An air plunger locks a spin dryer's carousel by entering a notched disc, 80 mm across, on the motor shaft. Design the block that guides it. Distances run outward from the shaft axis.

- Plunger: 11.92 mm rod, 19.05 mm above the mounting plate. A late catch may push it sideways with 1,500 N at 37 mm, an estimate.
- Piston: O-ring for a 28 mm bore, 28.5 mm across when free. The piston stops at 80 mm; its land travels between 87 and 103 mm.
- Spring housing: 38.1 mm square, meeting the block at 118 mm, with a 29.9 x 2 mm spigot, a 30 x 1.5 mm O-ring and two M4 screws entering 10 mm at opposite corners, 16 mm from both centre lines.
- Plate: M4 threads 12 mm either side of centre, at 52 and 68 mm. Allow 0.25 mm of sideways adjustment.
- Air: 4.8 bar at most, through two M5 fittings on the left.

Keep within the cover's slot, which reaches 28.9 mm left and 21.9 mm right of centre, fittings included. Yearly need: 300.

I mill the block from 38.1 mm square 6061 bar and anodise it, because rod and O-ring would wear bare aluminium.

It starts at 44 mm, 4 mm clear of the disc. A 12 mm guide runs 36 mm to the piston's stop, so 0.08 mm of play tilts the rod little. The 28 mm bore follows. It widens to 30 mm at the mouth, so the piston's O-ring passes the outer port untouched during assembly.

The wall round the bore is thinnest at the housing's O-ring: 0.48 × 34 / (2 × 2.05) = 4 MPa.

Beside the bore only 5 mm of wall remains, so the four plate screws pass through the guide end. Their 4.5 mm holes give the adjustment. Friction under these screws alone would fall short of the 1,500 N. The push acts 23 mm inward of their centre, so each inner screw would have to hold 707 N sideways and 498 N lengthwise, together 865 N. Clamped to 3 kN, with friction of 0.15, it holds 450 N. So two 4 mm dowels take the push, 12 mm either side of centre at 60 mm, midway between the screws. Each carries 1,620 N, or 129 MPa in shear. Their holes leave 2 mm of wall to the screws' recesses and 4 mm to the guide. I have them drilled 3.8 mm; once the block is aligned, they guide the drill through the plate, and both pieces are reamed to 4 mm together. I ask the plate's designer to allow for these two holes. The 1,500 N is an estimate, so the pinned block still needs a test.

The air ports lie 14.5 mm above the axis, where their threads have solid metal, and cut into the bore's top. The housing's screws use the diagonal that misses them.

CAD program (build123d, mm):

```python
"""Cylinder. z runs outward along the plunger's axis from the guide end, 44 mm from the shaft axis; y points up from the plate, x right."""

import math
from build123d import *

PITCH = {3: 0.5, 4: 0.7, 5: 0.8, 6.35: 1.27, 16: 1.5}
TAP_DRILL = {3: 2.5, 4: 3.3, 5: 4.2, 6.35: 5.1, 16: 14.5}
LOOSE_HOLE = 4.5  # for M4 where a piece is aligned or grows with heat
EDGE = 0.5  # usual chamfer
TAP_DEPTH = 12.5  # blind threads
PORT = 5
PORT_TAP = 7.5
BLOCK = 38.1
CYLINDER_L = 74
CORNERS = [(16, 16), (-16, -16)]
AIR_PORTS, AIR_PORT_UP = (39.5, 69), 14.5
BLOCK_SCREWS, BLOCK_RECESS = [(x, z) for x in (-12, 12) for z in (8, 24)], (8, 7.5)  # wide, deep
BLOCK_DOWELS, BLOCK_DOWEL_D = [(-12, 16), (12, 16)], 4  # take the plunger's sideways push
AIR_BORE = 28
AIR_FLOOR = 36
GUIDE_D = 12
MOUTH_D = 30
MOUTH_DEPTH = 8
GLAND_W = 2
GLAND_DEPTH = 1.2
UP = (Align.CENTER, Align.CENTER, Align.MIN)


def boss(d, low, high, mode=Mode.ADD):
    with Locations((0, 0, low)):
        Cylinder(d / 2, high - low, align=UP, mode=mode)


def bore(d, low, high):
    boss(d, low, high, Mode.SUBTRACT)


def taper(d_low, d_high, low, high, mode=Mode.ADD):
    with Locations((0, 0, low)):
        Cone(d_low / 2, d_high / 2, high - low, align=UP, mode=mode)


def tapped(size, depth):
    """Blind thread, drilled three pitches deeper."""
    Hole(size / 2, depth)
    Hole(TAP_DRILL[size] / 2, depth + 3 * PITCH[size])


def rims(piece, *places):
    """The round edges at these (diameter, height)."""
    return [e for e in piece.edges().filter_by(GeomType.CIRCLE) for d, z in places
            if abs(2 * e.radius - d) < 1e-4 and (e.arc_center - Vector(0, 0, z)).length < 1e-4]


mouth = CYLINDER_L - MOUTH_DEPTH
with BuildPart() as block:
    Box(BLOCK, BLOCK, CYLINDER_L, align=UP)
    Hole(GUIDE_D / 2)
    bore(AIR_BORE, AIR_FLOOR, CYLINDER_L)
    taper(AIR_BORE, MOUTH_D, mouth - (MOUTH_D - AIR_BORE) / 2 / math.tan(math.radians(30)), mouth, Mode.SUBTRACT)
    bore(MOUTH_D, mouth, CYLINDER_L)  # the piston's O-ring passes the outer port free
    bore(MOUTH_D + 2 * GLAND_W, CYLINDER_L - GLAND_DEPTH, CYLINDER_L)
    chamfer(rims(block, (GUIDE_D, AIR_FLOOR)), EDGE)
    with Locations((0, 0, CYLINDER_L)), Locations(CORNERS):
        tapped(4, TAP_DEPTH)
    with Locations([Pos(-BLOCK / 2, AIR_PORT_UP, z) * Rot(Y=-90) for z in AIR_PORTS]):
        Hole(PORT / 2, PORT_TAP)
        Hole(TAP_DRILL[PORT] / 2, BLOCK / 2)  # meets the bore at its top
    with Locations([Pos(x, BLOCK / 2, z) * Rot(X=-90) for x, z in BLOCK_SCREWS]):
        CounterBoreHole(LOOSE_HOLE / 2, BLOCK_RECESS[0] / 2, BLOCK_RECESS[1])
    with Locations([Pos(x, BLOCK / 2, z) * Rot(X=-90) for x, z in BLOCK_DOWELS]):
        Hole(BLOCK_DOWEL_D / 2)  # drilled 3.8, then reamed with the plate once the block is aligned

result = block.part
```
